One end of a small drum turns on this fixed piece, which also sets the drum's end play. Distances are outward from the drum's end face.

- Drum end: acetal, with a tapered seat that narrows from 3.5 to 2.55 mm over 0.86 mm, then a 2.55 mm hole. The whole is 2.9 mm deep.
- Support: an open fork in a zinc lug, from 0.9 to 5 mm. It is 4.12 mm wide, and its round floor lies 2 mm below the drum's axis.
- At assembly the piece sits in the drum's end while both are laid in from above. It is then slid toward the drum, and the prongs are struck down over it. After that it must not move lengthwise.
- Load: about 1 N across the axis.
- Made at 500,000 a year; gold-coloured.

What holds this piece is soft zinc struck against it, so its body needs a surface to bite. A rolled M4 x 0.5 thread gives that, and its 4 mm crests rest on the fork's floor and bring the piece onto the drum's axis.

It is cold headed from C10C steel, then thread rolled and plated. There is no head, since the piece is slid into place.

The body is 5 mm long. Its first 0.5 mm is bare at the 3.5 mm root diameter. A 1 mm taper down to 2.4 mm follows and carries the drum. Because it is a cone, sliding the piece inward takes up end play and side play together.

A 1.5 mm nose reaches into the drum's hole with 0.15 mm of play and keeps the two together while they are laid in. The outer end has a slot 0.6 mm wide and 1 mm deep.

The model, in CadQuery:

```python
"""Pivot screw."""

import cadquery as cq

LEAD_IN = 0.3
PIVOT_D, PIVOT_PITCH, PIVOT_L = 4, 0.5, 5  # headless M4 x 0.5 screw, laid in the fork and staked
NOSE_D, NOSE_L, TAPER_L, DRIVER_W, DRIVER_DEPTH = 2.4, 1.5, 1, 0.6, 1  # its tapered nose and its slot
PIVOT_ROOT_D = PIVOT_D - PIVOT_PITCH


def turned(profile):
    """A solid of revolution about z through (radius, z) points."""
    return cq.Workplane("XZ").polyline(profile).close().revolve(360, (0, 0), (0, 1))


def pivot_profile(d):
    """The taper's large end lies on z = 0, with the nose above."""
    root, nose, tip = PIVOT_ROOT_D / 2, NOSE_D / 2, TAPER_L + NOSE_L
    return [(0, -PIVOT_L), (d / 2, -PIVOT_L), (d / 2, -PIVOT_PITCH), (root, -PIVOT_PITCH), (root, 0), (nose, TAPER_L), (nose, tip - LEAD_IN),
            (nose - LEAD_IN, tip), (0, tip)]


driver_slot = (
    cq.Workplane("XY", origin=(0, 0, -PIVOT_L))
    .box(2 * PIVOT_D, DRIVER_W, DRIVER_DEPTH, centered=(True, True, False))
)
screw = turned(pivot_profile(PIVOT_D)).cut(driver_slot)

result = screw
```
